Two of these go on each three-litre flask, 6000 a year. Each is a slanting neck that joins the round body to a dropping funnel or thermometer adapter.

Axes: origin at the small end of the taper, z along the neck towards the mouth, x away from the flask's centre.

- On the body stands a coaxial borosilicate 3.3 collar, 30 mm outside and 24 mm inside. Its end face is convex, R60 about a line parallel to y through x = -38.6, z = -73. The joint must be permanent and vacuum-tight.
- The ware's cone measures 20.0 mm at z = 0 and 24.0 mm at z = 40. Drip tips may reach below it.
- A clip grips under a 29 to 33 mm rim, over a neck of at most 30 mm.
- At z = 40 a sideways load of 40 N may last for days. Vacuum draws the cone in with 46 N.
- Expect -80 to 250 °C, solvents and hydrochloric acid.

The collar's slanted, curved face decides the lower end. The tube wall has to reach z = -18 on the inner side and z = -46 on the outer. A flat slanted cut would miss the curve by up to 3.6 mm, so the end is coped with a 120 mm core drill. The flame then melts the cut face into the seal.

To fuse to the collar, the neck is borosilicate glass 3.3, from 30 × 3 mm tube. The upper end is drawn down, tooled and beaded on a glass lathe, and the seat is ground before coping. Below the seat the bore widens to 24 mm within 5 mm, which frees the grinding tool and any drip tip.

The wall round the seat is 2.5 mm. Bending is worst at the joint's lowest edge: 40 N × 86 mm / 1565 mm³ gives 2.2 MPa, before local peaks. The bead is 31.8 mm across over a 28.5 mm neck, within the clip's range.

The model, in FreeCAD:

```python
"""Side socket."""

import math

import FreeCAD as App
import Part
from FreeCAD import Vector

MOUTH_R = 12
GROUND_L = 40
TAPER = 1 / 20  # on the radius
THROAT_R = MOUTH_R - TAPER * GROUND_L
LEAD_IN = 0.8
WAIST_Z = 2  # above the throat
WAIST_WALL = 2.5
WAIST_R = THROAT_R + TAPER * WAIST_Z + WAIST_WALL
SIDE_LIP_WALL = 2.5
BEAD_PROUD = 1.4
BEAD_H = 5
BEAD_CREST = 3.4  # below the rim
BEAD_TOP_R, BEAD_UNDER_R, BEAD_BLEND = 2, 3, 1.5
WALL = 3  # heavy wall, alike in the bulb and the three neck tubes
SIDE_R = 15
SIDE_SHANK = 27  # from the throat down to the middle of the oval seal
BEVEL = 40  # of the tube's end, which follows the bulb
COPE_R = 60  # that end is coped with a core drill, where a diamond saw would leave it flat
NECK_L = 65  # from its throat, a side neck reaches the room of the bulb
SIDE_SHOULDER = [(SIDE_R, -2, 5), (WAIST_R, WAIST_Z, 6)]
SIDE_RELIEF = (SIDE_R - WALL, -4, 4)
COPE = (App.Placement(Vector(0, 0, -SIDE_SHANK), App.Rotation(Vector(0, 1, 0), BEVEL))
        * App.Placement(Vector(0, 0, -COPE_R), App.Rotation(Vector(1, 0, 0), 90)))  # its axis, from a side throat


def section(corners):
    """The half section within a closed run of (r, z) corners; a third number rounds that corner, but not the last."""
    points = [Vector(0, c[0], c[1]) for c in corners]
    edges = []
    end = points[-1]
    for i, corner in enumerate(corners):
        point = points[i]
        if len(corner) == 2:
            edges.append(Part.LineSegment(end, point).toShape())
            end = point
            continue
        radius = corner[2]
        back = (points[i - 1] - point).normalize()
        ahead = (points[(i + 1) % len(points)] - point).normalize()
        half_angle = back.getAngle(ahead) / 2
        reach = radius / math.tan(half_angle)
        start = point + back * reach
        middle = point + (back + ahead).normalize() * (radius / math.sin(half_angle) - radius)
        edges.append(Part.LineSegment(end, start).toShape())
        end = point + ahead * reach
        edges.append(Part.Arc(start, middle, end).toShape())
    return Part.Face(Part.Wire(edges))


def revolved(half):
    """A half section, spun about z."""
    return half.revolve(Vector(0, 0, 0), Vector(0, 0, 1), 360)


def seat(z):
    """The radius of the ground seat at z above the throat."""
    return THROAT_R + TAPER * z


def socket_outside(shank, shoulder, lip_wall):
    """From the tube's end up: shank, shoulder, waist, a cone round the seat, then the bead."""
    under, bead = GROUND_L - BEAD_H, MOUTH_R + lip_wall + BEAD_PROUD
    return [(shoulder[0][0], -shank), *shoulder, (seat(under) + lip_wall, under, BEAD_BLEND),
            (bead, GROUND_L - BEAD_CREST, BEAD_UNDER_R), (bead, GROUND_L, BEAD_TOP_R)]


def socket_tube(shank, shoulder, relief, lip_wall):
    """A socket on its own length of neck tube, about its throat."""
    bore = [(MOUTH_R, GROUND_L, LEAD_IN), (THROAT_R, 0), relief, (relief[0], -shank)]
    return revolved(section(socket_outside(shank, shoulder, lip_wall) + bore))


socket = socket_tube(NECK_L, SIDE_SHOULDER, SIDE_RELIEF, SIDE_LIP_WALL)
drill = Part.makeCylinder(COPE_R, NECK_L, Vector(0, 0, -NECK_L / 2))
socket = socket.cut(drill.transformed(COPE.toMatrix()))

result = socket
Part.show(result)
```
